Under a drone's belly hangs a cargo tray on struts that are slim fore and aft, so it would swing when the aircraft brakes. This part ties one side of the tray to the belly's skin. Two an aircraft, 24 a year.

Datum: on the outer face of the tray's upright wall, midway between its two M4 threads. x runs along the wall, y outward, z up, mm. The threads are at x ±45.

The belly's skin is 1.65 thick plastic. Its edge runs 5 off the wall, with the outer face at z 15, and from there it climbs outward at 24.2°. It has two holes for M4 screws at x ±45, where its outer face is at y 21. Those screws come from below; the inside of the belly can't be reached once the tray hangs.

At 1 g of braking, each side takes about 95 N along x. Rain and spilt petrol reach it.

The load runs along both faces, so a simple angle of thin sheet carries it in shear. I use 1 mm 5052, laser-cut and bent once. The bend turns by 90 − 24.2 = 65.8°, which lays the flange flat against the inside of the skin.

The piece is 110 mm long, so that the screws at ±45 mm keep 10 mm to its ends. With two screws 90 mm apart in each face it can't pivot under the 95 N.

The leg hangs just below the skin, where its two screws can be reached from outside; it has plain 4.5 mm holes for them. The flange disappears inside the belly, so it gets 5.4 mm holes for M4 clinch nuts. It can then be screwed to the belly first, and to the tray when that is in place. Both faces run 8 mm past their holes.

The part in CadQuery (millimetres):

```python
"""Keel cleat."""

import math
import cadquery as cq

CLEAR = {3: 3.4, 4: 4.5, 5: 5.5, 6: 6.6, 8: 8.5, 12: 13.5}
CLINCH_HOLE = {4: 5.4, 5: 6.4, 6: 8.7}
BEND_R = 2
BELLY_KNEE = -343
BELLY_KEEL = -387
BELLY_KNEE_Y, BELLY_SLOT_HALF = 178, 80
BELLY_WALL = 1.65
KEEL_HALF = 75
KEEL_T = 1
CLEAT_HALF, CLEAT_XS, CLEAT_Y, CLEAT_Z, CLEAT_RIM = 55, (-45, 45), 96, -402, 8  # they tie the keel to the belly, which braces it fore and aft


def sin(angle):
    return math.sin(math.radians(angle))


def cos(angle):
    return math.cos(math.radians(angle))


def tan(angle):
    return math.tan(math.radians(angle))


KEEL_LEAN = math.degrees(math.atan2(BELLY_KNEE - BELLY_KEEL, BELLY_KNEE_Y - BELLY_SLOT_HALF))


def cleat():
    """Its leg lies on the tray's wall, with y the height and z outward; its flange lies inside the belly. The datum, midway between the tray's threads, is at (0, CLEAT_Z, 0)."""
    angle, inside = 90 - KEEL_LEAN, KEEL_HALF + KEEL_T
    back = BEND_R * tan(angle / 2)
    top = BELLY_KEEL + (inside - BELLY_SLOT_HALF) * tan(KEEL_LEAN) + BELLY_WALL / cos(KEEL_LEAN) - back
    reach = (CLEAT_Y - BELLY_WALL * sin(KEEL_LEAN) - inside) / cos(KEEL_LEAN) - back

    # where the flange leaves the bend, on its outer side
    radius = BEND_R + KEEL_T
    flange_y, flange_z = top + radius * sin(angle), radius * (1 - cos(angle))

    sheet = (
        cq.Workplane("YZ")
        .moveTo(CLEAT_Z - CLEAT_RIM, 0)
        .lineTo(top, 0)
        .tangentArcPoint((flange_y, flange_z), relative=False)
        .polarLine(reach + CLEAT_RIM, angle)
        .polarLine(KEEL_T, angle + 90)
        .polarLine(reach + CLEAT_RIM, angle + 180)
        .tangentArcPoint((top, KEEL_T), relative=False)
        .lineTo(CLEAT_Z - CLEAT_RIM, KEEL_T)
        .close()
        .extrude(CLEAT_HALF, both=True)
    )

    leg_holes = (
        cq.Workplane("XY")
        .pushPoints([(x, CLEAT_Z) for x in CLEAT_XS])
        .circle(CLEAR[4] / 2)
        .extrude(KEEL_T)
    )
    flange = cq.Plane(origin=(0, flange_y, flange_z), xDir=(1, 0, 0), normal=(0, -sin(angle), cos(angle)))
    flange_holes = (
        cq.Workplane(flange)
        .pushPoints([(x, reach) for x in CLEAT_XS])
        .circle(CLINCH_HOLE[4] / 2)
        .extrude(KEEL_T)
    )
    return sheet.cut(leg_holes).cut(flange_holes)


result = cleat()
```
